- Gives a rubber lip seal a hard track on the aluminium shoulder hub of a robot arm.
- Seal: 230 mm shaft size. Its lip runs 2 to 4 mm from the free end of the hub's spigot, and slides on from that end.
- The spigot is 17 mm long, up to a shoulder. Its diameter will be turned to suit this piece.
- The hub swings back and forth at up to 100°/s, about 0.2 m/s at the lip.
- Grease on one side; solvent vapour and paint dust may reach the other.
- Works from 5 to 40 °C, and must neither creep nor leak underneath.
- 300 a year.

Dust under the lip would soon groove aluminium, so the track is stainless 420, hardened and ground. It resists both rust and wear.

The outside is 230 mm for the seal, and the length is the spigot's full 17 mm. The wall of 4 mm is stiff enough to turn, harden and grind as a ring, and sets the bore at 222 mm.

I ask for a spigot 0.09 mm larger than the bore, with the sleeve shrunk on warm. At 20 °C that puts up to about 0.09 / 222 x 200,000 = 81 MPa into the ring. Aluminium shrinks more than steel, and from 20 down to 5 °C the fit loses 0.04 mm. At nominal size it stays tight. A pair at the loose end of both tolerances would have nothing left, so spigot and sleeve are measured before fitting.

The free end has a chamfer of 1 mm, over which the lip slides on. It ends before the lip's track begins. The bore's other end has 0.5 mm, to clear the corner at the shoulder.

CAD program (build123d, mm):

```python
"""J2 wear sleeve."""

import math
from collections import namedtuple
from functools import cache
from build123d import *

LEAD_IN = 0.5


def sin(a):
    return math.sin(math.radians(a))


def cos(a):
    return math.cos(math.radians(a))


def tan(a):
    return math.tan(math.radians(a))


def polar(r, a):
    return r * cos(a), r * sin(a)


def above(x, y, z):
    return Plane((x, y, z), x_dir=(1, 0, 0), z_dir=(0, 0, 1))


class Belt(list):
    """Circles (x, y, r), anticlockwise, with a taut band round them as the figure's outline."""


Ring = namedtuple("Ring", "bore outside wide")
J2_SEAL = Ring(230, 260, 12)
DUCT_SEAL = Ring(200, 220, 10)
COVER_SEAL = Ring(160, 180, 10)
SLEEVE_WALL = 4
DUCT_Y = 110
HUB_NEAR = 12
HUB_FAR = 106
J2_SLEEVE, DUCT_SLEEVE, COVER_SLEEVE = (Ring(seal.bore - 2 * SLEEVE_WALL, seal.bore, wide) for seal, wide in ((J2_SEAL, HUB_NEAR + 5), (DUCT_SEAL, DUCT_Y + 15 - HUB_FAR), (COVER_SEAL, 20)))


def outline(figure, inset=0.0):
    """The face of a Belt, or of corners (x, y, radius), moved inward by inset. A negative radius is a chamfer."""
    bends = []
    if isinstance(figure, Belt):
        if len(figure) == 1:
            return Face(Wire.make_circle(figure[0][2] - inset, above(*figure[0][:2], 0)))
        normals = [math.degrees(math.atan2(b[1] - a[1], b[0] - a[0]) - math.acos((a[2] - b[2]) / math.dist(a[:2], b[:2]))) for a, b in zip(figure, figure[1:] + figure[:1])]
        for k, (x, y, r) in enumerate(figure):
            sweep = (normals[k] - normals[k - 1]) % 360
            bends.append([Vector(x, y) + Vector(polar(r - inset, normals[k - 1] + sweep * f)) for f in (0, 0.5, 1)])
    else:
        points = [Vector(*c[:2]) for c in figure]
        hand = math.copysign(1, sum(a.cross(b).Z for a, b in zip(points, points[1:] + points[:1])))
        for k, p in enumerate(points):
            into, out = (p - points[k - 1]).normalized(), (points[(k + 1) % len(points)] - p).normalized()
            turn = math.degrees(math.atan2(into.cross(out).Z, into.dot(out))) * hand
            p += Vector(0, 0, hand).cross(into + out).normalized() * (inset / cos(turn / 2))
            r = figure[k][2] if len(figure[k]) > 2 else 0
            if r > 0:
                r = max(r - math.copysign(1, turn) * inset, min(r, 3))
                leg = r * tan(abs(turn) / 2)
                bends.append([p - into * leg, p + (out - into).normalized() * (r / cos(turn / 2) - r), p + out * leg])
            else:
                bends.append([p + into * r, p - out * r] if r else [p])
    edges = []
    for bend, following in zip(bends, bends[1:] + bends[:1]):
        if len(bend) > 1:
            edges.append(Edge.make_three_point_arc(*bend) if len(bend) == 3 else Edge.make_line(*bend))
        if (following[0] - bend[-1]).length > 1e-6:
            edges.append(Edge.make_line(bend[-1], following[0]))
    return Face(Wire(edges))


def turn(profile, at=Plane.XY, mode=Mode.ADD, start=0, sweep=360):
    """Revolves corners (r, z) about the z of a plane."""
    return revolve(at.location * Rot(0, 0, start) * Plane.XZ.location * outline(profile), Axis(at.origin, at.z_dir), sweep, mode=mode)


def prism(figure, z0, z1, at=Plane.XY, mode=Mode.ADD, inset=0):
    return extrude(at.offset(z0) * outline(figure, inset), z1 - z0, dir=at.z_dir, mode=mode)


C = -LEAD_IN  # a chamfered corner of a profile
KEY_WIDE = 6
KEY_HIGH = 4
KEY_LONG = 16
KEY_PLAN = Belt([(side * (KEY_LONG - KEY_WIDE) / 2, 0, KEY_WIDE / 2) for side in (-1, 1)])


def turned(profile, keys=()):
    """A turned piece, with seats for these keys."""
    with BuildPart() as piece:
        turn(profile)
        for key in keys:
            prism(KEY_PLAN, 0, KEY_HIGH, key, Mode.SUBTRACT)
    return piece.part


def sleeve_profile(ring):
    """The lip goes on over the chamfer at z = 0."""
    return [(ring.bore / 2, 0), (ring.outside / 2, 0, -1), (ring.outside / 2, ring.wide), (ring.bore / 2, ring.wide, C)]


@cache
def make_sleeve(ring):
    return turned(sleeve_profile(ring))


result = make_sleeve(J2_SLEEVE)
```
